- Keeps dust in a robot vacuum's bin when the fan stops or the bin is carried to the waste. While the fan runs, it must let air and dirt in.
- Datum: the floor the robot stands on.
- The inlet is an opening in the bin's front wall, 120 mm wide, from z 24.0 to z 38.8, with 2 mm corners. The wall is nearly upright and smooth inside.
- Inside the bin the floor is at z 12.5. The filter's frame hangs above the inlet, its underside at z 46.
- The fan can pull up to 2,400 Pa. Airflow comes from outside and pushes inward.
- Dust, hair and grit; the owner may rinse the bin.
- Production: 100,000 a year.

A one-way valve for dirt should have no hinge for hair to wind round. A sheet of rubber, glued along its top edge only, bends open by itself and falls shut.

EPDM stands up to washing. At 0.5 mm it is soft enough: with a modulus of about 5 MPa, roughly 60 Pa moves the lower edge by 10 mm, a small part of what the fan can pull.

The sheet is 126 x 23.8 mm. It laps the inlet by 3 mm at each side and 2.5 mm below, so it closes against the wall. Above the inlet 6.5 mm remain for the glue, and the top edge stops 0.7 mm under the filter's frame.

The outline is a rectangle with 2 mm corners, cut from sheet on a steel-rule die.

The model, in build123d:

```python
"""Bin flap. Hangs inside the inlet and keeps the dust in when the fan stops.

Drawn lying flat, with the origin at the sheet's middle, which hangs 33.4 above the floor: x runs across the inlet, y up to the glued edge, and z = 0 is the face on the wall.
"""

from build123d import *

DRAFT = 1
ROLLER_R = 18.5
TUNNEL_R = 20.3
THROAT_X, THROAT_Z = 60, 24
FLAP_T = 0.5
TUNNEL_TOP = ROLLER_R + TUNNEL_R


def oblong(at, size, radius=0, grow=0):
    with BuildSketch() as sketch:
        with Locations(at):
            Rectangle(size[0] + 2 * grow, size[1] + 2 * grow)
        if radius:
            fillet(sketch.vertices(), radius + grow)
    return sketch.face()


def drafted(sketch, start, end, angle=DRAFT, true_at=None):
    """The sketch extruded from the height start to end, narrowing toward end; it has its size at start, or at true_at."""
    prism = Solid.extrude(sketch.moved(Location((0, 0, start))), (0, 0, end - start))
    if not angle:
        return prism
    flanks = [face for face in prism.faces() if abs(face.normal_at().Z) < 0.5]
    return prism.draft(flanks, Plane((0, 0, start if true_at is None else true_at), z_dir=(0, 0, end - start)), angle)


def join(*features):
    add(list(features))


THROAT = (2 * THROAT_X, TUNNEL_TOP - THROAT_Z)
FLAP = (THROAT[0] + 6, THROAT[1] + 9)

with BuildPart() as flap:
    join(drafted(oblong((0, 0), FLAP, 2), 0, FLAP_T, 0))

result = flap.part
```
